Close the rear of a small robot joint and carry the rotor's rear bearing. Datum: the housing's rear face, z = 0, with +z into the housing.

- The housing has a 34 mm bore, is 47 mm across, and has three M2.5 threads on a 40 mm circle at 30, 150 and 270 degrees. The M2.5 x 8 screws should enter it by 5 mm.
- The bearing is 19 mm across and lies from z = 1.5 to -3.5. A spring washer behind it needs 0.5 mm. It must be able to slide.
- A code disc, 19 mm across, turns between z = -5.7 and -6.3. Its 12.5 mm hub passes through your part.
- A round circuit board, 44 mm across, with flats 39 mm apart at 0 and 180 degrees, lies on a 0.5 mm thermal pad with its face at z = -8. It has three M2.5 screws on a 38 mm circle at 90, 225 and 315 degrees, and sheds its heat into your part.
- The motor's leads come out at 0 degrees, 15.5 mm from the axis, with their plug already on.

Fifteen a year, three to each robot.

Bearing, disc and board all sit on one axis, so this is a turned part. I cut the spigot and the bearing's seat in one chucking, which keeps the rotor true to the housing.

The plate is 47 mm across and 7.5 mm thick, so its back meets the thermal pad. A 33.95 mm spigot goes 1.5 mm into the housing. The seat is 19 mm by 5.5 mm long, for the bearing and its spring washer, and ends at a 16 mm hole that clears the disc's hub. A plain 19 mm, with no fit named, could come out smaller than the bearing and hold it fast. So the seat is bored to H7, 19.000 to 19.021 mm, in which a bearing of at most 19.000 mm slides; the program draws the middle, 19.01 mm. A recess 23 mm wide and 2.5 mm deep gives the code disc room.

The three fixing screws sit in 5 mm counterbores, 4.5 mm deep. That leaves 3 mm under their heads, so 5 mm of thread reaches the housing, and the board lies flat over them. A 6 mm slot, open at the rim, lets the leads lie in from the side, plug and all.

6061-T6 carries the board's heat to the housing.

The part in OpenSCAD (millimetres):

```openscad
// Small end plate. The housing's rear face, z = 0 in the brief, lies at z = -40.5 here; +z still points into the housing.

$fn = 96;
eps = 0.2;

case_d = 47;
stator_d = 34;

FIT = 0.05;
CASE_END = -40.5;
PLATE_NOSE = 1.5;
PLATE_RIM = -43.5;
PLATE_BACK = -48;
ROTOR_BEARING_Z = -44;
ROTOR_BEARING_D = 19;
PLATE_SEAT = ROTOR_BEARING_D + 0.01;  // the middle of H7: the bearing slides
BOARD_PCD = 38;
SENSOR_RECESS = [23, 2.5];  // diameter, depth
LEAD_R = 15.5;
LEAD_SLOT = 6;

SCREW_M = 2.5;
SCREW_CLEAR = 2.9;
SCREW_HEAD = 5;
SCREW_PCD = 40;
PLATE_SCREWS = [30, 150, 270];
BOARD_SCREWS = [90, 225, 315];

edge = 0.4;        // chamfers
small_edge = 0.2;

module end_plate_section() {
    seat = PLATE_SEAT / 2;
    spigot = (stator_d - FIT) / 2;
    case_r = case_d / 2;
    nose = CASE_END + PLATE_NOSE;
    seat_floor = ROTOR_BEARING_Z - 0.5;  // room for the wave spring
    recess = SENSOR_RECESS[0] / 2;
    recess_top = PLATE_BACK + SENSOR_RECESS[1];
    bore = 8;

    polygon([
        [seat, nose - edge], [seat + edge, nose],
        [spigot - edge, nose], [spigot, nose - edge],
        [spigot, CASE_END],
        [case_r - edge, CASE_END], [case_r, CASE_END - edge],
        [case_r, PLATE_BACK + edge], [case_r - edge, PLATE_BACK],
        [recess + small_edge, PLATE_BACK], [recess, PLATE_BACK + small_edge],
        [recess, recess_top],
        [bore + small_edge, recess_top], [bore, recess_top + small_edge],
        [bore, seat_floor],
        [seat, seat_floor]
    ]);
}

module through_hole(d) {
    translate([0, 0, PLATE_BACK - eps])
        cylinder(d = d, h = CASE_END - PLATE_BACK + 2 * eps);
}

module end_plate_holes() {
    for (a = PLATE_SCREWS)
        rotate([0, 0, a]) translate([SCREW_PCD / 2, 0, 0]) {
            through_hole(SCREW_CLEAR);
            translate([0, 0, PLATE_BACK - eps])
                cylinder(d = SCREW_HEAD, h = PLATE_RIM - PLATE_BACK + eps);
        }

    for (a = BOARD_SCREWS)
        rotate([0, 0, a]) translate([BOARD_PCD / 2, 0, 0])
            through_hole(SCREW_M);
}

// the motor's leads lie in from the side, plug and all
module lead_slot() {
    translate([0, 0, PLATE_BACK - eps])
        linear_extrude(height = CASE_END + PLATE_NOSE - PLATE_BACK + 2 * eps)
            hull()
                for (x = [LEAD_R, case_d - LEAD_R])
                    translate([x, 0]) circle(d = LEAD_SLOT);
}

difference() {
    rotate_extrude() end_plate_section();
    end_plate_holes();
    lead_slot();
}
```
